A drawer in a bedside cabinet must not fall out when pulled, yet must lift out for cleaning without tools. This part does both. It sits behind the rail under the drawer, with an open cupboard below.

Datum: the rail's top edge and its rear face.

- The rail is 20 mm high, and its long edges are rounded to a 1 mm radius. It has a pilot hole for a 4 mm screw in the middle of its rear face, 10 mm below the top edge.
- The drawer back's lower edge passes 3 mm above the datum. Its front face is 211 mm behind the rail when the drawer is shut.
- The drawer's bottom board passes 11 mm above the datum and may not be touched in use.
- At least 180 mm of travel.
- A hard tug: 200 N.
- It must stay in either position until a hand moves it.
- One per cabinet, 1,200 a year.

A button that turns on the one screw answers both needs. It is a beech strip, 18 mm wide and 8 mm thick with round ends, sawn and drilled with a 4.5 mm hole.

The tip reaches 19.5 mm above the screw. That is 9.5 mm above the rail, so it overlaps the drawer back by 6.5 mm and stays 1.5 mm below the drawer's bottom board. The drawer stops after 203 mm.

The tail is 33 mm long. It hangs 23 mm below the rail, where fingers find it from the cupboard. A spring washer under the screw's head holds the button where it is turned. Turned level, the 18 mm width lies 1 mm below the rail's top edge and the drawer passes.

In a tug the drawer back presses the tip forwards, and the screw keeps the button from tipping over the rail's edge, with about 160 N (200 × 7 / 9). The tip bends over the rail's edge at about 7 MPa (200 N × 7 mm over 18 × 8² / 6), which beech takes easily.

CAD program (CadQuery, mm):

```python
"""Drawer stop. A turn-button behind the drawer rail. Its tip catches the drawer back; a quarter turn of its tail, from the cupboard, frees the drawer.

The origin is on the screw's axis at the rail's rear face, 10 mm below the rail's top edge; z points up and y to the rear."""

import cadquery as cq

CLEAR = {3: 3.4, 3.5: 4, 4: 4.5}
STOP_W = 18
STOP_T = 8
STOP_TIP = 19.5
STOP_TAIL = 33

result = (
    cq.Workplane("XZ")
    .center(0, (STOP_TIP - STOP_TAIL) / 2)
    .slot2D(STOP_TIP + STOP_TAIL, STOP_W, 90)
    .extrude(-STOP_T)
    .cut(cq.Workplane("XZ").circle(CLEAR[4] / 2).extrude(-STOP_T))
)
```
